- Rear cover of a robot hand, one piece for left and right; 100 a year.
- Datum: the knuckle line's middle; x across, y toward the back of the hand, z toward the wrist; mm.
- Frame plate: back face at y −3, M2.5 threads at (±24, z 62).
- Finger drives behind it reach y 13, |x| 32.3, z 17 to 53.
- A circuit board at z 71 to 103 gives off heat.
- Palm cover: meets this one at y −5, 76 wide up to z 72, 68 at z 100, 58 at z 124, 48 at its end.
- Wrist cuff: 44 round, centred on y −4, begins at z 132.
- The fingers leave at the knuckle end, which stays open.
- Bumped against shelves daily.

The deepest things inside are the finger drives, at y 13. A 2 mm wall with its outside at y 17 to 18 clears them by 2 mm and keeps the hand slim.

Past z 72 the shell narrows with the palm cover. At the wrist its corners round off to a 48 mm end that stops half a millimetre short of the 44 mm cuff and stands 2 mm outside it, so the two read as one line.

Two screws hold it. Each runs down a 5 mm pillar to the frame, so tightening it doesn't pull the back in, and the pillar widens to 8 mm under the sunk head. A slot in each side wall, at the board's wrist end, lets warm air out.

Nothing in it is handed, so one print fits both hands. PA12 takes knocks, and paint matches it to the arm.

CAD program (CadQuery, mm):

```python
"""Hand back."""

import cadquery as cq

CLEARANCE = {2: 2.4, 2.5: 2.9, 3: 3.4, 4: 4.5, 5: 5.5, 6: 6.6, 8: 9, 10: 11}  # ISO 273
CAP_HEAD = {2: 3.8, 2.5: 4.5, 3: 5.5, 4: 7, 5: 8.5, 6: 10, 8: 13, 10: 16}  # ISO 4762
SHELL_T = 2
PALM_Y = (-7, -3)
PALM_ROWS = ((13, 38, -15, 17, 8), (72, 38, -15, 18, 8), (100, 34, -28, 18, 10), (124, 29, -28, 19, 10), (131.5, 24, -28, 20, 20))  # the last figure is the corner radius
BACK_SCREWS = ((-24, 62), (24, 62))
PALM_SEAM = -5
FAR = 600


def palm_skin(wall):
    sections = [
        cq.Sketch()
        .rect(2 * (half - wall), back - front - 2 * wall)
        .vertices()
        .fillet(radius - wall)
        .moved(cq.Location((0, (front + back) / 2, z)))
        for z, half, front, back, radius in PALM_ROWS
    ]
    return cq.Workplane("XY").placeSketch(*sections).loft(ruled=True)


def screw_plane(y):
    """The screw centres at y, facing the seam."""
    return cq.Workplane("XZ", origin=(0, y, 0)).pushPoints(BACK_SCREWS)


face = PALM_ROWS[1][3]
seat = PALM_Y[1]

result = (
    palm_skin(0)
    .cut(palm_skin(SHELL_T))
    .cut(cq.Workplane("XZ", origin=(0, PALM_SEAM, 0)).rect(FAR, FAR).extrude(FAR))
    .union(screw_plane(face - 1).circle(5 / 2).extrude(face - 1 - seat))
    .union(screw_plane(face - 1).circle(8 / 2).extrude(3))
    .cut(screw_plane(face + 1).circle(CLEARANCE[2.5] / 2).extrude(face + 1 - seat))
    .cut(screw_plane(face + 1).circle((CAP_HEAD[2.5] + 0.6) / 2).extrude(3))
    .cut(cq.Workplane("YZ").center(4, 108).slot2D(12, 6, 90).extrude(FAR, both=True))  # vents
)
```
